Needed: a shelf for the video transmitter at the tail of a quadcopter, 2,000 a year. Coordinates in mm from the aircraft's centre, tail toward +y.

- It is held between 6 mm round M3 spacers below and hexagonal ones above, at (±13, 115).
- The transmitter, 41 x 24 mm and 27 g, stands on top, centred at y 130.5. Its M2 threads are at (±10, 120.5) and (±10, 140.5) and open downward.
- Behind it, a saddle that steadies the aerial takes M3 screws from above at (±18, 148.5). The aerial reaches 170 mm further back and gets knocked.
- The aircraft's floor is 12 mm below. A 2.4 GHz receiver aerial lies there across the tail, at y 148, and must not be shielded.
- Dry air; low cost; no tooling.

With a receiver aerial 12 mm underneath, the shelf should not conduct. Phenolic laminate meets that, and a 3 mm sheet routed to outline needs no tool.

The plate is 38 mm wide at the spacers and transmitter. It widens to 46 mm at the back, so that the saddle's screws at x = ±18 have 5 mm to the edge. Those screws come from above and need threads that survive knocks on the aerial. Laminate holds threads badly, so the two holes are 4.2 mm for steel press nuts drawn in from below; the screws then pull the nuts tighter into the plate. Each hole keeps 2.9 mm of wall at the side.

Between these two ears the plate is cut back by 9.5 mm over a width of 22 mm, above the middle of the receiver's aerial. The transmitter's screws pass up through 2.2 mm holes, and the spacers' studs through 3.2 mm holes.

The model, in build123d:

```python
"""Tail plate."""

import math
from build123d import *

M2_CLEAR = 2.2
M3_CLEAR = 3.2
PRESS_NUT_HOLE = 4.2
PLATE_T = 3
SPINE_X = 19
SHELF_OUTLINE = [(SPINE_X, 109, 4), (SPINE_X, 140, 3), (23, 144, 3), (23, 153.5, 4), (11, 153.5, 2), (11, 144, 2)]  # forked over the receiver's antenna
TAIL_POST = (13, 115)
VTX_Y = 130.5
VTX_SQUARE = 20
MOUNT_Y = 148.5
MOUNT_X = 18


def rounded(corners):
    """A polygon of (x, y, corner radius)."""
    points, ends = [Vector(x, y) for x, y, _ in corners], []
    with BuildSketch() as shape:
        with BuildLine():
            for k, (point, (_, _, radius)) in enumerate(zip(points, corners)):
                come, go = (point - points[k - 1]).normalized(), (points[(k + 1) % len(points)] - point).normalized()
                reach = radius * math.tan(math.radians(come.get_angle(go)) / 2)
                ends.append((point - come * reach, point + go * reach))
                if radius:
                    TangentArc(*ends[k], tangent=come)
            for k in range(len(ends)):
                Line(ends[k - 1][1], ends[k][0])
        make_face()
    return shape.sketch


def left_and_right(points):
    return points + [(-x, *rest) for x, *rest in reversed(points)]


def front_and_rear(points):
    return points + [(x, -y, *rest) for x, y, *rest in reversed(points)]


def square(side):
    return left_and_right(front_and_rear([(side / 2, side / 2)]))


MOUNT_PLACES = left_and_right([(MOUNT_X, MOUNT_Y)])
VTX_PLACES = [(x, VTX_Y + y) for x, y in square(VTX_SQUARE)]

with BuildPart() as plate:
    extrude(rounded(left_and_right(SHELF_OUTLINE)), PLATE_T)
    with Locations(*left_and_right([TAIL_POST])):
        Hole(M3_CLEAR / 2)
    with Locations(*VTX_PLACES):
        Hole(M2_CLEAR / 2)
    with Locations(*MOUNT_PLACES):
        Hole(PRESS_NUT_HOLE / 2)

result = plate.part
```
